Quantity 20,000 a year. The piece carries 6 A between two wire clamps, a soldered lead and the rest contact of a snap switch that lies lower down and further back.

Datum: the tier's front (x), the housing's closed side (y), the tier's foot (z).

- **Clamps:** wires up to 2.5 mm² rest on it at z 8.3, y 2.8 and 6.9. Steel springs bear under it to x 17; their legs pass it at x 5.8 with windows 2.5 mm wide.
- **Housing:** sides at y 0.7 and 9.0. A wall at x 20.4 to 21.4 has a slot 1.1 mm high, filled by a sill up to y 2.7. The roof's inner face lies 1.2 mm inside a line from (26.4, 9.4) to (38.6, 1.0).
- **Lead:** 0.75 mm², arriving from below near x 23, y 2.5.
- **Contact button:** 3 mm across, base at (33.4, 5.85, -0.2), facing forward and 7 degrees up. The switch blade rests on it with 0.3 N.

A wire can pull forward with 50 N.

The button lies 8.5 mm below the wires and well behind them, so the bar needs a long arm. One strip of brass C260, 0.8 mm thick, does it without a joint. A progressive die blanks it and bends its tail twice; it is tumbled, gets its button welded on, and is tinned with the button masked.

The tail, 4 mm wide, bends down 35 degrees and runs 9.5 mm straight, parallel to the sloping roof. A second bend of 62 degrees turns it nearly upright, so that its front face holds the button 7 degrees up. Its section is 4 x 0.8 = 3.2 mm². As it meets only 0.3 N, it needs no support.

At the front, two fingers 2.3 mm wide enter the spring windows, each with a coined nick for the wire. A notch over the sill takes the pull: 50 / (0.8 x 1.85) = 34 MPa. The lead's strands go into a 1.5 mm hole behind the wall, clear of the clamps.

The part in build123d (millimetres):

```python
"""NC bar."""

from build123d import *

PLAY = 0.1
THICK = 9.7
TIER_STEP, TIER_PITCH = 2.2, 13
TIERS = [(i * TIER_STEP, i * TIER_PITCH) for i in range(3)]  # common, NO, NC
LANE_PITCH = 4.1
LANES = [(THICK - LANE_PITCH) / 2, (THICK + LANE_PITCH) / 2]  # two wires a tier
SHOE = [(9.2, -5.2), (9.7, -6.1), (18.6, -6.1), (18.6, -3.2), (12.3, -3.2)]
BAR_T, BAR_TOP, BAR_R, BAR_W = 0.8, 8.3, 0.8, 8
BAR_MID, BAR_EDGE = BAR_TOP - BAR_T / 2, (THICK - BAR_W) / 2
POCKET_END = 20.4
END_WALL = 1
FINGER_W, FINGER_ROOT, KNEE_X, TOE_L, TOE_ANGLE = 2.3, 7, 4.9, 1.6, 45
NICK_X, NICK, NICK_DEEP = 6.6, (1, 1.1), 0.2  # coined in each finger; the window's edge presses the wire into it
SILL_H = 2
WAIST_X = 19
SWITCH_Y = 5.85
TAIL_BAR_W = 4
FULCRUM, LEAN, THROW = (33.8, 12), 7, 31  # at rest the blade leans to the rear, on the NC bar
BLADE_T = 0.5
TIP_AT = 14.2
TIP_H = 1
NC_TAIL = [(-35, BAR_R), 9.5, (-55 - LEAN, BAR_R), 3]
EYE_X = 23
EYE_Y = 2.5
EYE_D = 1.5
EYE_LAND = 1.5
BLOCK = Location((0, 0, -min(z for _, z in SHOE)))


def across(y):
    return Plane.XZ.offset(-y)


def middle_line(start, heading, thickness, steps):
    """The run of a bent strip: each step is a straight length, or a bend (angle, inside radius)."""
    end, way = Vector(start), Vector(1, 0).rotate(Axis.Z, heading)
    with BuildLine() as line:
        for step in steps:
            edge = JernArc(end, way, step[1] + thickness / 2, step[0]) if isinstance(step, tuple) else Line(end, end + way * step)
            end, way = edge @ 1, edge % 1
    return line.line, end, way


def strip(start, heading, thickness, steps):
    with BuildSketch() as section:
        trace(middle_line(start, heading, thickness, steps)[0], thickness)
    return section.sketch


def discs(places, d):
    with BuildSketch() as sketch:
        with Locations(*places):
            Circle(d / 2)
    return sketch.sketch


def bar_plan(end, tail_end=None, eye=False):
    left = (Align.MIN, Align.CENTER)
    with BuildSketch() as plan:
        with Locations(*[(KNEE_X, y) for y in LANES]):
            Rectangle(FINGER_ROOT - KNEE_X, FINGER_W, align=left)
        with Locations((FINGER_ROOT, BAR_EDGE)):
            Rectangle(WAIST_X - FINGER_ROOT, BAR_W, align=Align.MIN)
            Rectangle(end - FINGER_ROOT, SWITCH_Y + TAIL_BAR_W / 2 - BAR_EDGE, align=Align.MIN)
        if tail_end:
            with Locations((end, SWITCH_Y)):
                Rectangle(tail_end - end, TAIL_BAR_W, align=left)
        with Locations((POCKET_END + END_WALL / 2, BAR_EDGE)):
            Rectangle(END_WALL + 3 * PLAY, 2 * SILL_H, mode=Mode.SUBTRACT)
        fillet([v for v in plan.vertices() if KNEE_X + PLAY < v.X < end + PLAY], 0.25)
        if eye:
            add(discs([(EYE_X, EYE_Y)], EYE_D), mode=Mode.SUBTRACT)
    return plan.sketch


def at(place, *point):
    return list((place * Location(point)).position)


def tip_place(turn, out, facing):
    """A contact tip, so far out from the blade's middle plane with the blade turned so far, which faces to the rear (1) or the front (-1)."""
    return BLADE * Rot(Y=-turn) * Location((out, 0, TIP_AT), (0, 90 * facing, 0))


def tail_start(tier, tail, tip):
    """Where a bar's tail begins to bend, so that its end carries that tip."""
    _, end, way = middle_line((tier[0], tier[1] + BAR_MID), 0, BAR_T, tail)
    x, _, z = at(BLOCK.inverse() * tip, 0, 0, -BAR_T / 2)
    return x - end.X - (z - end.Y) * way.X / way.Y


BLADE = BLOCK * Location((FULCRUM[0], SWITCH_Y, FULCRUM[1]), (0, LEAN, 0))
FIXED_OUT = BLADE_T / 2 + 2 * TIP_H
TIP_PLACES = [tip_place(0, BLADE_T / 2, 1), tip_place(0, -BLADE_T / 2, -1), tip_place(THROW, -FIXED_OUT, 1), tip_place(0, FIXED_OUT, -1)]
NC_TAIL_X = tail_start(TIERS[2], NC_TAIL, TIP_PLACES[3])
end = EYE_X + EYE_LAND
tail_x = NC_TAIL_X
tail = NC_TAIL
eye = True

with BuildPart() as part:
    with BuildSketch(Plane.XY.offset(BAR_TOP)):
        add(bar_plan(end, tail_x, eye))
    extrude(amount=-BAR_T)
    for y in LANES:
        with BuildSketch(across(y)):
            add(strip((KNEE_X, BAR_MID), 180, BAR_T, [(TOE_ANGLE, BAR_R), TOE_L]))
        extrude(amount=FINGER_W / 2, both=True)
        with Locations((NICK_X, y, BAR_TOP)):
            Box(*NICK, 2 * NICK_DEEP, mode=Mode.SUBTRACT)
    if tail:
        with BuildSketch(across(SWITCH_Y)):
            add(strip((tail_x, BAR_MID), 0, BAR_T, tail))
        extrude(amount=TAIL_BAR_W / 2, both=True)

result = part.part
```
